Three suspension pivots in a warehouse robot each need a hub that fixes a steel pin in a swinging plate. Datum: the plate's mid-plane on the pivot axis, mm.
- Plate: weldable steel, 20 thick, with a 40.3 hole.
- Pin: 24 in diameter over its gripped length, with a 27 collar on one side that must seat 21 from the datum. The pin must not turn or creep in the hub.
- Bearings on the pin begin 24 from the datum on both sides; their outer rings stand still while the hub swings.
- Load: 5 kN across the axis, swinging 3° each way.
- The pin must stand square to the plate.
- Yearly need: 750.

The pin needs more grip than a 20 mm plate offers, so I turn a hub that reaches 21 to each side. That fills the room between the bearings but for 3 mm at each end, one of which the pin's collar takes.

The hub is S355, which welds well, and 40 in diameter, an easy fit in the plate's hole. A collar of 48 × 4 lies against one face of the plate. It sets the hub's position and squareness before welding.

Weld heat would spoil a finished bore and can pull the hub askew, and a reamer only follows the hole that it finds. So the hub is first turned with a bore of 23; after welding, that is bored out square to the plate's face and reamed to 23.97. The 0.03 of interference holds the pin over the whole length. The wall round it is 8 thick. Under 5 kN the pin presses on the bore with 5,000 / (24 × 42) = 5 MPa. Chamfers at both ends lead the pin in.

The part in CadQuery (millimetres):

```python
"""Pivot hub."""

import cadquery as cq

ARM_T = 20
HUB_D, HUB_HALF, HUB_COLLAR = 40, 21, (48, 4)
PIN_BODY = 24
PIN_GRIP = 0.03


def hub_section(bore):
    """Its collar lies against the arm when it is welded."""
    collar, top = HUB_COLLAR[0], ARM_T / 2 + HUB_COLLAR[1]
    end = [(bore, HUB_HALF - 0.8), (bore + 1.6, HUB_HALF), (HUB_D - 2, HUB_HALF), (HUB_D, HUB_HALF - 1)]
    return end + [(HUB_D, top), (collar, top), (collar, ARM_T / 2), (HUB_D, ARM_T / 2)] + [(d, -z) for d, z in end[::-1]]


profile = hub_section(PIN_BODY - PIN_GRIP)

result = (
    cq.Workplane("XZ")
    .polyline([(d / 2, z) for d, z in profile])
    .close()
    .revolve(360, (0, 0), (0, 1))
)
```
